A wafer coating module of up to 65 kg slides into its bay on two strips, each on a shelf track 30 mm wide. Each strip lies under an aluminium floor plate 580 mm long, centred on a row of M4 threads 50, 290 and 530 mm from the plate's front edge, and must keep clear of the shelf some other parts that hang 4.4 mm below the plate. The cleanroom is at 20 to 25 °C, and 400 strips are needed a year.

The strip has to slide dry on the track and set the module's height. UHMW-PE does that without grease, which a cleanroom wouldn't welcome. Half of 638 N on about 16,500 mm² is 0.02 N/mm², so the soft plastic is hardly loaded. At 5 mm thick it leaves 0.6 mm under the lowest hanging part.

UHMW-PE grows by roughly 0.2 mm per metre and kelvin, far more than the aluminium above it, so I don't clamp it. Shoulder screws with a 6 mm shoulder pass through 8 mm holes and seat on the plate. The outer screws are 240 mm from the middle one, and 1 mm of play covers more than 20 K there.

Pockets of 16 mm, milled 2.8 mm deep from below, hide the 2 mm screw heads 0.6 mm above the track. Pockets 2.6 mm deep would leave 2.4 mm of plastic over the heads, exactly the length of the shoulder, so there would be no play in height and a strip 0.1 mm too thick there would get clamped after all. At 2.8 mm deep they leave 2.2 mm of plastic and 0.2 mm of play. The strip is milled from sheet, 30 × 570 mm, with rounded corners.

CAD program (build123d, mm):

```python
"""Runner. Its screws seat on the floor plate, and their wide holes leave the plastic room to grow lengthwise. The track is z = 0; the plate's front edge is y = 100."""

from build123d import *

UP = (0, 0, 1)
RIGHT = (1, 0, 0)
BACK = (0, 1, 0)
CUT = Mode.SUBTRACT
STANDING = (Align.CENTER, Align.CENTER, Align.MIN)


def grid(xs, ys, zs):
    """Every point that the three coordinates, or lists of coordinates, give."""
    xs, ys, zs = (v if isinstance(v, (tuple, list)) else (v,) for v in (xs, ys, zs))
    return [(x, y, z) for x in xs for y in ys for z in zs]


def pair(half, centre=0):
    return (centre - half, centre + half)


def inset(span, by):
    return (span[0] + by, span[1] - by)


LOW_SHOULDER = 2.4
FLOOR = 5  # underside of the floor plate, above the track
BASE_Y = (100, 680)
RUNNER_W = 30
RUNNER_SCREW_Y = (150, 390, 630)
RUNNER_HOLE = 8
RUNNER_POCKET = 16
RUNNER_PLAY = 0.2  # in height, between the plastic and the screw heads


def facing(point, way):
    """The place at a point whose z axis looks along way."""
    return Plane(origin=point, z_dir=way).location


def bosses(d, points, way, length, mode=Mode.ADD):
    with Locations(*[facing(p, way) for p in points]):
        Cylinder(d / 2, length, align=STANDING, mode=mode)


def holes(d, points, way, depth):
    bosses(d, points, way, depth, CUT)


def across(axis, at):
    """The sketch plane across an axis, and the axis. Sketch coordinates are y, z across X; x, z across Y; x, y across Z."""
    return {"X": (Plane.YZ.offset(at), RIGHT), "Y": (Plane.XZ.offset(-at), BACK), "Z": (Plane.XY.offset(at), UP)}[axis]


def outline(plane, corners):
    """A sketch through corners (u, v) or (u, v, radius)."""
    with BuildSketch(plane) as sketch:
        Polygon(*[c[:2] for c in corners], align=None)
        for u, v, radius in [c for c in corners if len(c) == 3]:
            fillet(sketch.vertices().sort_by_distance((u, v, 0))[0], radius)
    return sketch.sketch


def prism(axis, corners, span, mode=Mode.ADD):
    plane, way = across(axis, min(span))
    extrude(outline(plane, corners), amount=abs(span[1] - span[0]), dir=way, mode=mode)


def slab(axis, u, v, radius, span, mode=Mode.ADD):
    """A rectangle with round corners, extruded."""
    prism(axis, [(u[0], v[0], radius), (u[1], v[0], radius), (u[1], v[1], radius), (u[0], v[1], radius)], span, mode)


with BuildPart() as runner:
    slab("Z", pair(RUNNER_W / 2), inset(BASE_Y, 5), 5, (0, FLOOR))
    holes(RUNNER_HOLE, grid(0, RUNNER_SCREW_Y, 0), UP, FLOOR)
    holes(RUNNER_POCKET, grid(0, RUNNER_SCREW_Y, 0), UP, FLOOR - LOW_SHOULDER + RUNNER_PLAY)

result = runner.part
```
